Two wrist axes of a robot arm are driven by the same size of servo motor, each through a toothed belt of 5 mm pitch (H5M), 12 mm wide, to a 36-tooth pulley. The motors must turn 1.5 times as fast as those pulleys. Wanted is one motor pulley for both, 800 a year. The motor shaft is 19 mm in diameter and 35 mm long, with a 6 mm key whose top is 12 mm from the axis; the pulley may use the outer 16.5 mm of it. Torque reaches 4 N m, speed 6000 rpm, and the direction reverses constantly. Each driven pulley has a flange on one side only, toward the motor on one axis and away from it on the other.

For 1.5 to 1 against 36 teeth the pulley gets 24, which makes its rim 37.1 mm across. The shaft and key leave little metal: from the top of the keyway to the groove floor there are 4.1 mm at its middle, and 3.7 mm at its corners. I choose 7075 for strength in that thin place; the belt pulls about 210 N.

The pulley has a single flange, 43 mm across and 1.5 mm thick, which stands 1.2 mm above the belt's back. It goes on the side where the driven pulley has none. Turned end for end on the shaft, the same piece serves both axes. At 16 mm overall the belt runs 0.5 mm from the flange and 2 mm from the open end.

The blank is turned and the grooves are milled, running out at the open end. An M4 set screw enters through the floor of one groove and bears on the key. A screw 4 mm long stays just below the floor, where the belt cannot touch it.

The part in CadQuery (millimetres):

```python
"""Motor pulley."""

import math
import cadquery as cq

LEAD_IN = 0.3
SHAFT = 19
KEY = 6
KEY_TOP = 12
BELT_PITCH = 5
BELT_WIDE = 12
PITCH_LINE = 0.57
SMALL_TEETH = 24
BELT_IN = 2
PULLEY_RIM = 1.5
RIM_DIAMETER = 43
PULLEY_WIDE = BELT_WIDE + 2 * BELT_IN
GROOVE_DEEP, GROOVE_ROOT, GROOVE_FLANK, GROOVE_TIP = 2.16, 1.56, 6, 0.48  # ISO 13050 H5M: depth, root radius, flank angle, tip radius
KEYWAY_PLAY = 0.3
PULLEY_SET = 9
SET_SCREW = 4


def polar(radius, angle):
    return radius * math.cos(math.radians(angle)), radius * math.sin(math.radians(angle))


def pulley_diameter(teeth):
    return round(teeth * BELT_PITCH / math.pi - 2 * PITCH_LINE, 2)


def groove_centres(teeth):
    """The centres of a belt groove's root arc and of its upper tip arc, and the normal of the flank between them; the groove opens toward +x."""
    rim = pulley_diameter(teeth) / 2
    along, normal = cq.Vector(*polar(1, GROOVE_FLANK)), cq.Vector(*polar(1, 90 + GROOVE_FLANK))
    root = cq.Vector(rim - GROOVE_DEEP + GROOVE_ROOT, 0)
    foot = root + normal * (GROOVE_ROOT + GROOVE_TIP)
    return root, foot + along * (math.sqrt((rim - GROOVE_TIP) ** 2 - foot.dot(normal) ** 2) - foot.dot(along)), normal


def belt_grooves(teeth, start, end):
    root, tip, normal = groove_centres(teeth)
    outward = tip.normalized()
    low, high = root + normal * GROOVE_ROOT, tip - normal * GROOVE_TIP
    middle = tip + (outward - normal).normalized() * GROOVE_TIP
    crest, beyond = tip + outward * GROOVE_TIP, tip + outward * 2

    def upper(p):
        return p.x, p.y

    def lower(p):
        return p.x, -p.y

    groove = (
        cq.Workplane("XY", origin=(0, 0, start))
        .moveTo(*upper(beyond))
        .lineTo(*upper(crest))
        .threePointArc(upper(middle), upper(high))
        .lineTo(*upper(low))
        .threePointArc((root.x - GROOVE_ROOT, 0), lower(low))
        .lineTo(*lower(high))
        .threePointArc(lower(middle), lower(crest))
        .lineTo(*lower(beyond))
        .close()
        .extrude(end - start)
        .val()
    )
    return cq.Workplane("XY").polarArray(0, 0, 360, teeth).eachpoint(lambda loc: groove.moved(loc))


rim = pulley_diameter(SMALL_TEETH) / 2
flange = RIM_DIAMETER / 2
bore = SHAFT / 2

pulley = (
    cq.Workplane("XZ")
    .polyline([
        (bore + LEAD_IN, 0),
        (flange - LEAD_IN, 0),
        (flange, LEAD_IN),
        (flange, PULLEY_RIM - LEAD_IN),
        (flange - LEAD_IN, PULLEY_RIM),
        (rim, PULLEY_RIM),
        (rim, PULLEY_WIDE - LEAD_IN),
        (rim - LEAD_IN, PULLEY_WIDE),
        (bore + LEAD_IN, PULLEY_WIDE),
        (bore, PULLEY_WIDE - LEAD_IN),
        (bore, LEAD_IN),
    ])
    .close()
    .revolve(360, (0, 0), (0, 1))
)

keyway = cq.Workplane("XY").box(KEY_TOP + KEYWAY_PLAY, KEY, PULLEY_WIDE, centered=(False, True, False))
set_screw = cq.Workplane("YZ", origin=(KEY_TOP, 0, PULLEY_SET)).circle(SET_SCREW / 2).extrude(rim)

result = (
    pulley
    .cut(keyway)
    .cut(set_screw)
    .cut(belt_grooves(SMALL_TEETH, PULLEY_RIM, PULLEY_WIDE))
)
```
